A gripper holds a strong permanent magnet that can harm pacemakers, and people who handle it must be warned by the usual triangular sign.
- Place: one flat aluminium side of the housing, 24.8 mm wide between its corner chamfers.
- Free length: 13.0 to 48.3 mm from the rear face, between the flanges of two port plugs. In use, G1/8 fittings replace the plugs, centred 7.5 and 53.8 mm from the rear face. With the usual 14 mm hexagon, 16.2 mm over its corners, they leave 15.6 to 45.7 mm free.
- The seam between the housing's body and head crosses this side 46.2 mm from the rear face.
- The gripper works with its rear face up, and the sign should then read upright.
- The surface is anodised and gets oily; temperatures run from 5 to 60 °C.
- It must not catch on hoses or gloves.
- It is fitted by hand, to 3,000 grippers a year.

A warning sign is a yellow triangle with a black border, so the outline follows from the message. I use yellow self-adhesive PET film, which stands up to oil and to 60 °C, and cut it on a steel-rule die. The border and magnet sign are printed.

The triangle is 11.2 mm wide and about 10 mm high, well inside the 24.8 mm flat and small enough for the 30.1 mm between the fittings. Its corners have a 1 mm radius, because sharp tips of film are the first to lift when a glove rubs over them. At 0.2 mm thick it hardly stands proud of the housing. It goes on with its tip toward the rear face, so it reads upright at work.

The straight edge opposite the tip goes 44 mm from the rear face, which puts the tip at about 34 mm. The edge then lies 2.2 mm short of the seam, which guides the eye in fitting, and 1.7 mm clear of the front fitting. At 47.5 mm the film would cross the seam and reach 1.8 mm into the room of that fitting, which might then leak. The model below draws the label alone and gives its place on the housing in a note.

CAD program (build123d, mm):

```python
"""Label. Its straight edge goes 44 mm from the housing's rear face, clear of the seam and the front fitting."""

from math import cos, radians, sqrt
from build123d import *

LABEL_W = 11.2
LABEL_R = 1
LABEL_T = 0.2


def label_corners():
    """The sharp triangle round the label: its base on y = 0, its tip toward -y, the housing's rear, which is up at work."""
    side = LABEL_W + 2 * LABEL_R * (sqrt(3) - 1)
    return [(side / 2, 0), (-side / 2, 0), (0, -side * cos(radians(30)))]


with BuildPart() as label:
    with BuildSketch() as outline:
        Polygon(*label_corners(), align=None)
        fillet(outline.vertices(), LABEL_R)
    extrude(amount=LABEL_T)

result = label.part
```
